Eight M6 screws of class 12.9 hold a robot's forearm to its reducer. Each pulls with about 16 kN, and the heads would sink into the forearm's cast aluminium. Please design what goes between them. The pressure on the casting should stay near 100 MPa.

The screws stand on a 72 mm circle about the axis, the first at 22.5° and the rest evenly spaced. Their heads are 10 mm across, and the holes in the casting are 6.6 mm. Two M4 screws for another part pass on the same circle, at 90° and 270°. The seat is a flat machined recess, 88 mm across, with a 56 mm hole in its middle, through which a guide of 55.6 mm passes. Height is short: 4 mm at most. It lies indoors, under a cover. We need 200 a year.

Directly under a head, 16 kN would rest on 44 mm², or about 360 MPa, which crushes cast aluminium. A steel layer spreads it.

In 3 mm of steel the load widens at about 45° from a 10 mm circle to 16 mm. That is 167 mm² around the hole, and about 96 MPa on the casting. The spread circle runs from radius 28 to 44, so the ring should fill nearly the whole seat: it is 87 mm outside and 56.5 inside, which clears the recess and the guide.

One ring for all eight screws is easier to fit than eight washers deep in a casting, and it can't turn with the heads.

S355 resists denting under the heads better than mild steel. The ring is flat, so it is laser-cut complete, with eight 6.6 mm and two 4.5 mm holes. Tumbling takes off the burrs, which would spoil the contact. It is blackened against rust.

CAD program (build123d, mm):

```python
"""Root ring."""

import math
from dataclasses import dataclass, replace
from build123d import *

METRIC = {3: (0.5, 3.4, 5.5, 2.5), 4: (0.7, 4.5, 7, 3), 5: (0.8, 5.5, 8.5, 4), 6: (1, 6.6, 10, 5), 8: (1.25, 9, 13, 6), 10: (1.5, 11, 16, 8),
          16: (2, 17.5, 24, 14)}
FLUSH_HEAD = 2.24  # a countersunk head, in diameters: ISO 10642
PILOT = 0.01
GROOVE_DEEP = 1.5


def polar(r, angle):
    return r * math.cos(math.radians(angle)), r * math.sin(math.radians(angle))


def circle_of(pcd, count, start=0.0):
    return [polar(pcd / 2, start + 360 * k / count) for k in range(count)]


def outline(points, at=Plane.XY):
    """A face through corners (u, v). A third number rounds the corner, or chamfers it if negative."""
    spots, ends, edges = [Vector(p[0], p[1]) for p in points], [], []
    for k, (p, here) in enumerate(zip(points, spots)):
        size = p[2] if len(p) > 2 else 0
        a, b = (spots[k - 1] - here).normalized(), (spots[(k + 1) % len(spots)] - here).normalized()
        half = math.radians(a.get_angle(b)) / 2
        back = size / math.tan(half) if size > 0 else -size
        ends.append((here + a * back, here + (a + b).normalized() * (size / math.sin(half) - size) if size > 0 else None, here + b * back))
    for (start, crown, end), (onward, _, _) in zip(ends, ends[1:] + ends[:1]):
        if crown is not None:
            edges.append(Edge.make_three_point_arc(start, crown, end))
        elif (end - start).length > 1e-6:
            edges.append(Edge.make_line(start, end))
        if (onward - end).length > 1e-6:
            edges.append(Edge.make_line(end, onward))
    return at * Face(Wire(edges))


def spin(profile, at=Location(), mode=Mode.ADD, arc=360):
    """Revolves a half section (r, z) about the z of at."""
    revolve(at * outline(profile, Plane.XZ), Axis(Plane(at).origin, Plane(at).z_dir), arc, mode=mode)


def ring(bore, d, z0, z1, edge=0):
    return [(bore / 2, z0, -edge), (d / 2, z0, -edge), (d / 2, z1, -edge), (bore / 2, z1, -edge)]


@dataclass(eq=False)
class Holes:
    """Like holes. Each place lies in the face that the tool enters, with z pointing out. kind: drill, sink (flat floor), ream or tap."""
    places: tuple
    d: float
    depth: float
    kind: str = "drill"
    through: bool = True
    fine: float = 0
    beyond: float = 0  # how far the drill goes on, if the hole is a passage
    cone: float = 0  # diameter of its countersink

    @property
    def pitch(self):
        return self.fine or METRIC[self.d][0]

    @property
    def drill(self):
        size = self.d - {"tap": self.pitch if self.kind == "tap" else 0, "ream": 0.2}.get(self.kind, 0)
        step = 0.25 if size > 13 and self.kind == "ream" else 0.05
        return round(round(size / step) * step, 2)

    @property
    def drilled(self):
        """Depth of the drill's full diameter."""
        return self.depth + (self.beyond or (0 if self.through else 2 * self.pitch if self.kind == "tap" else 1 if self.kind == "ream" else 0))

    def moved(self, place):
        return replace(self, places=tuple(place * p for p in self.places))

    def cutters(self):
        r, core = self.d / 2, self.drill / 2
        mouth = [(self.cone / 2 + 0.2, 0.2), (r, r - self.cone / 2)] if self.cone else [(r, 0.2)]
        half = [(0, 0.2), *mouth, (r, -self.depth - 0.2 * self.through)]
        if self.through or self.kind == "sink":
            half += [(0, half[-1][1])]
        else:
            half += [(core, -self.depth), (core, -self.drilled)] * (core < r) + [(0, -self.drilled - 0.6 * core)]
        tool = Solid.revolve(outline(half, Plane.XZ), 360, Axis.Z)
        return [tool.moved(p) for p in self.places]


def holes(at, spots, d, depth, kind="drill", through=True, fine=0, beyond=0):
    return Holes(tuple(at * Pos(*s) for s in spots), d, depth, kind, through, fine, beyond)


def drill(groups):
    for group in groups:
        add(group.cutters(), mode=Mode.SUBTRACT)


@dataclass(eq=False)
class Screws:
    """A pattern of screws. Their heads bear on the plane at; they pass grip and go on into their threads."""
    at: Location
    spots: list
    d: int
    length: float
    grip: float
    flush: bool = False  # countersunk, with their tops in that plane

    @property
    def places(self):
        return [self.at * Pos(*s) for s in self.spots]

    def moved(self, place):
        return replace(self, at=place * self.at)

    def clear(self, sunk=0.0, depth=None):
        """Clearance holes, with counterbores if the heads lie sunk under the face."""
        top = self.at * Pos(0, 0, sunk)
        passing = replace(holes(top, self.spots, METRIC[self.d][1], sunk + (depth or self.grip)), cone=FLUSH_HEAD * self.d * self.flush)
        return [passing] + [holes(top, self.spots, METRIC[self.d][2] + 1, sunk, "sink", False)] * (sunk > 0)

    def tapped(self, through=0.0):
        depth = through or self.length - self.grip + math.ceil(2 * METRIC[self.d][0])
        return [holes(self.at * Pos(0, 0, -self.grip), self.spots, self.d, depth, "tap", bool(through))]


def level(z):
    return Pos(0, 0, z)


@dataclass(eq=False)
class Reducer:
    """Heights are in the joint's frame: the case runs from tail over its seat to the flange's top, and the output ends at face."""
    flange: float
    spigot: float
    output: float
    hollow: float
    tail: float
    seat: float
    top: float
    face: float
    case_screws: Screws
    output_screws: Screws
    sunk: float = 0
    sealed: float = 0  # bore of the O-ring in the output's face
    web: float = 0  # what closes the output's hollow at its face

    @property
    def way(self):
        return 1 if self.face > self.tail else -1

    @property
    def seal_z(self):
        return self.seat - 6 * self.way

    @property
    def face_seal_z(self):
        return self.face - GROOVE_DEEP / 2 * self.way

    def collar(self, play):
        """The output's outline where the main bearing holds it."""
        r, a, b = (self.output - PILOT + play) / 2, self.seat - (6 + play / 2) * self.way, self.seat + (6 + play / 2) * self.way
        return [(r, a), (r + 2, a), (r + 2, b), (r, b)]


def turned(profile, drilled=()):
    with BuildPart() as part:
        spin(profile)
        drill(drilled)
    return part.part


ROOT_WALL = 21
ROOT_RING = (56.5, 87, 3)
J4_UNIT = Reducer(142, 118, 100, 56.1, -55, -27, -11, 6, Screws(level(-11), circle_of(132, 12, 15), 5, 25, 16),
                  Screws(level(ROOT_WALL + ROOT_RING[2]), circle_of(72, 8, 22.5), 6, 30, 18))
RING_TOP = 33
GUIDE_SCREWS = Screws(level(RING_TOP - 4), circle_of(72, 2, 90), 4, 16, RING_TOP - 4 - ROOT_WALL)

bore_d, d, thick = ROOT_RING

result = turned(ring(bore_d, d, 0, thick), [holes(level(thick), s.spots, METRIC[s.d][1], thick) for s in (J4_UNIT.output_screws, GUIDE_SCREWS)])
```
